On carpet, or when it has finished sweeping, a robot vacuum lifts its brush housing. This part turns a small gearmotor's rotation into that lift. Take the motor's shaft and face as datum. The shaft is 3 mm with a flat 0.5 mm deep, from 1.5 to 10 mm off the face. The housing's plastic finger lies 5 to 9 mm off the face. Its underside rests 2.5 mm below the shaft's height, and its end stops 4.3 mm short of the shaft, seen sideways. It must rise at least 11 mm within 75° of turn, sliding on this part as it goes. To let the housing sink onto the floor, this part turns back 26° from the rest position and lands on the deck, 10.85 mm below the shaft's height; that is the motor's lower stop. The motor gives 0.1 N m in use and 0.3 N m if it stalls. The place is dusty. Volume is 200,000 a year.

The finger slides under load without grease, so acetal, injection moulded in a plain two-plate mould.

A pin at 11 mm radius, starting 24° below the horizontal and turning 72°, rises 11 × (sin 48° + sin 24°) = 12.6 mm. At 0.1 N m it pushes with at least 9 N. The pin is 4 mm thick and reaches to 9.5 mm, across the finger's full width. The push is greatest at the top of the turn, where the lever is only 11 × cos 48° = 7.4 mm. At stall that gives 41 N, which acts 2.6 mm from the arm and bends the pin with 17 MPa.

The arm is 2.9 mm thick and ends 0.6 mm short of the finger. Its tip is rounded at 2.4 mm about the pin. Turned back 26°, to 50° below the horizontal, it reaches 11 × sin 50° + 2.4 = 10.8 mm below the shaft, and so lands on the deck. Beyond the arm the hub shrinks to 5.6 mm, so the finger's end passes it with 1.5 mm to spare.

The flat is the weak spot. Over 7.5 mm of hub it sees roughly 30 MPa at 0.1 N m, but more than acetal bears at stall, so the motor's current has to be limited.

The model, in CadQuery:

```python
"""Crank."""

import math
import cadquery as cq

CRANK_R = 11


def polar(r, angle, about=(0, 0)):
    return (about[0] + r * math.cos(math.radians(angle)), about[1] + r * math.sin(math.radians(angle)))


def wrap(r0, r1, length):
    """The outline of a band stretched round two circles, r0 at the origin and r1 at length along x."""
    way = math.degrees(math.acos((r0 - r1) / length))
    end = (length, 0)
    return (
        cq.Workplane("XY")
        .moveTo(*polar(r0, way))
        .threePointArc((-r0, 0), polar(r0, -way))
        .lineTo(*polar(r1, -way, end))
        .threePointArc((length + r1, 0), polar(r1, way, end))
        .close()
    )


def d_shape(d, across):
    """A round of d with one flat toward +y."""
    flat = across - d / 2
    half = math.sqrt((d / 2) ** 2 - flat**2)
    return cq.Workplane("XY").moveTo(-half, flat).threePointArc((0, -d / 2), (half, flat)).close()


arm = wrap(4, 2.4, CRANK_R).extrude(4.4 - 1.5).translate((0, 0, 1.5))
hub = cq.Workplane("XY", origin=(0, 0, 4)).circle(5.6 / 2).extrude(9 - 4, taper=1)
pin = cq.Workplane("XY", origin=(CRANK_R, 0, 3)).circle(4 / 2).extrude(9.5 - 3)
bore = d_shape(2.97, 2.47).extrude(10)

result = arm.union(hub).union(pin).cut(bore)
```
